We need the front half of a hollow, glowing pumpkin stalk. Datum: x = y = 0 at the stalk's axis, z = 0 on the cage's flat hub, mm. The stalk leans toward -x; this half fills the -y side.

The rear half, in PP, meets it at y = 0 and has round sockets 1.11 wide, 2.7 deep, at x/z -3.6/14.5 and -25.6/27. The hub is 1.1 thick, with an 8.6 hole at the centre and a stub at x = 7.8, 3.4 wide at its foot, 8.9 high, half of it on this side. A 1.4 tapping screw comes up at y = -9.5 and reaches z = 2.9.

A green lamp on the axis, its tip at z = -37, throws a 15 degree beam upward. The carton allows z = 45.

Landing upside down can put 62 N on the stalk. Make 100,000 a year.

The shell has to pass light and survive being landed on, so I choose translucent PP, which bends before it cracks. It is injection moulded with a wall of 0.85. Split along the stalk, the curved hollow draws without a core that would be trapped.

The horn starts 27.6 across, has eight flutes and curls over toward -x, reaching only about 32 high. Half a spigot, 8.4 in diameter and 10.5 long, enters the hub. Its 6.7 bore is open below. The beam is about 7 wide when it arrives, so most of it goes in.

Two 1.2 pins on 2.8 pillars press into the sockets with 0.09 of grip and align the halves. A boss over the screw has a 1.1 pilot, and a half-round notch in the foot clears the stub, which stops the stalk from turning.

I can't show that the hooked tip bears 62 N; that needs a drop test.

The model, in CadQuery:

```python
"""Front stem shell."""

from math import cos, pi, radians, sin, tan
import cadquery as cq

WALL = 0.9
DRAFT = 0.6
LEAD_IN = 0.3
PLAY = 0.2
PILOT_D = 1.1
BOSS_D = 3.2
STUB_R = 7.8
STUB_D = 3.4
STEM = ((0, 0, 13.8, 0), (-0.4, 7, 12.8, 12), (-3.6, 14.5, 10.7, 32), (-9.2, 20.5, 8.5, 52), (-16.8, 24.7, 6.8, 68), (-25.6, 27, 5.5, 80), (-33.5, 27.6, 4.7, 88))
FLUTES, FLUTE_DEPTH = 8, 0.13  # depth as a share of the radius
STEM_WALL, STEM_EDGE = 0.85, 0.6  # the wall in the plane of a section
SPIGOT_D, SPIGOT_L = 8.4, 10.5  # open below, for the lamp's beam
STEM_SCREW_Y, STEM_BOSS_H = 9.5, 4.5
STEM_PINS = (STEM[2][:2], STEM[5][:2])
STEM_PIN_D = 1.2
STEM_PIN_L = 2.4
STEM_PILLAR_D = 2.8
SLOPE = tan(radians(DRAFT))


def half_space(plane):
    """A block on the plane's upper side, larger than the part."""
    return cq.Workplane(plane).rect(200, 200).extrude(100)


def turned(profile, at=(0, 0)):
    """The profile (r, z), closed on its upright axis and revolved."""
    return (
        cq.Workplane("XZ")
        .polyline([(0, profile[0][1]), *profile, (0, profile[-1][1])])
        .close()
        .revolve(360, (0, 0), (0, 1))
        .translate((*at, 0))
    )


def pilot(at, mouth, end):
    """A tapping screw's hole, with its lead-in and draft."""
    r, taper = PILOT_D / 2, (end - mouth) / 2 * SLOPE
    return turned(((r + LEAD_IN, mouth), (r + taper, mouth + LEAD_IN), (r - taper, end)), at)


def stem_body(inset=0):
    """The rear half of the fluted horn, inset from its outside."""
    sections, ends = [], []
    for k, (x, z, r, tilt) in enumerate(STEM):
        across = cq.Vector(cos(radians(tilt)), 0, sin(radians(tilt)))
        along = cq.Vector(-sin(radians(tilt)), 0, cos(radians(tilt)))
        side = {0: 1, len(STEM) - 1: -1}.get(k, 0)
        inward = along * side
        if side:
            ends.append(cq.Plane(cq.Vector(x, 0, z) + inward * inset, normal=inward - cq.Vector(0, SLOPE, 0)))
        points = []
        for n in range(-2, 2 * FLUTES + 3):
            turn = pi * n / (2 * FLUTES)
            reach = r * (1 - FLUTE_DEPTH * (1 - cos(FLUTES * turn)) / 2) - inset
            points.append(cq.Vector(x, reach * sin(turn), z) + across * (reach * cos(turn)) - inward * PLAY)
        sections.append(
            cq.Wire.assembleEdges(
                [
                    cq.Edge.makeSpline(points, parameters=[float(n) for n in range(len(points))]),
                    cq.Edge.makeLine(points[-1], points[0]),
                ]
            )
        )
    body = cq.Workplane(obj=cq.Solid.makeLoft(sections))
    for plane in ("ZX", *ends):
        body = body.intersect(half_space(plane))
    if not inset:
        body = body.faces("<X").edges().sort(lambda e: e.Length())[-1].fillet(STEM_EDGE)
    return body


def stem_shell():
    spigot = turned(
        (
            (SPIGOT_D / 2, WALL / 2),
            (SPIGOT_D / 2, 2 * LEAD_IN - SPIGOT_L),
            (SPIGOT_D / 2 - LEAD_IN, -SPIGOT_L),
        )
    ).intersect(half_space("ZX"))

    reach = STEM[0][2] + 2
    grown = reach * SLOPE
    pillars = (
        cq.Workplane("XZ", origin=(0, reach, 0))
        .pushPoints(STEM_PINS)
        .circle(STEM_PILLAR_D / 2 + grown)
        .extrude(reach, taper=DRAFT)
    )
    boss = (
        cq.Workplane("XZ", origin=(0, reach, 0))
        .moveTo(0, (STEM_BOSS_H + grown - 1) / 2)
        .rect(BOSS_D + 2 * grown, STEM_BOSS_H + grown + 1)
        .extrude(reach + BOSS_D / 2 - STEM_SCREW_Y, taper=DRAFT)
    )
    inside = pillars.union(boss).intersect(stem_body(WALL / 2))

    # The spigot's bore, and the hole for the stub on the hub
    bore_r, stub_r = SPIGOT_D / 2 - STEM_WALL, (STUB_D + PLAY) / 2
    bore = turned(((bore_r, 2 * WALL), (bore_r, -SPIGOT_L)))
    stub = turned(
        ((stub_r, 2 * WALL), (stub_r, LEAD_IN), (stub_r + LEAD_IN, 0), (stub_r + LEAD_IN, -PLAY)),
        (STUB_R, 0),
    )
    return (
        stem_body()
        .cut(stem_body(STEM_WALL))
        .union(spigot)
        .union(inside)
        .cut(bore)
        .cut(stub)
        .cut(pilot((0, STEM_SCREW_Y), 0, STEM_BOSS_H - 0.7))
    )


pins = (
    cq.Workplane("XZ")
    .pushPoints(STEM_PINS)
    .circle(STEM_PIN_D / 2)
    .extrude(-STEM_PIN_L)
    .faces(">Y")
    .edges()
    .chamfer(PLAY)
)

result = stem_shell().mirror("XZ").union(pins)
```
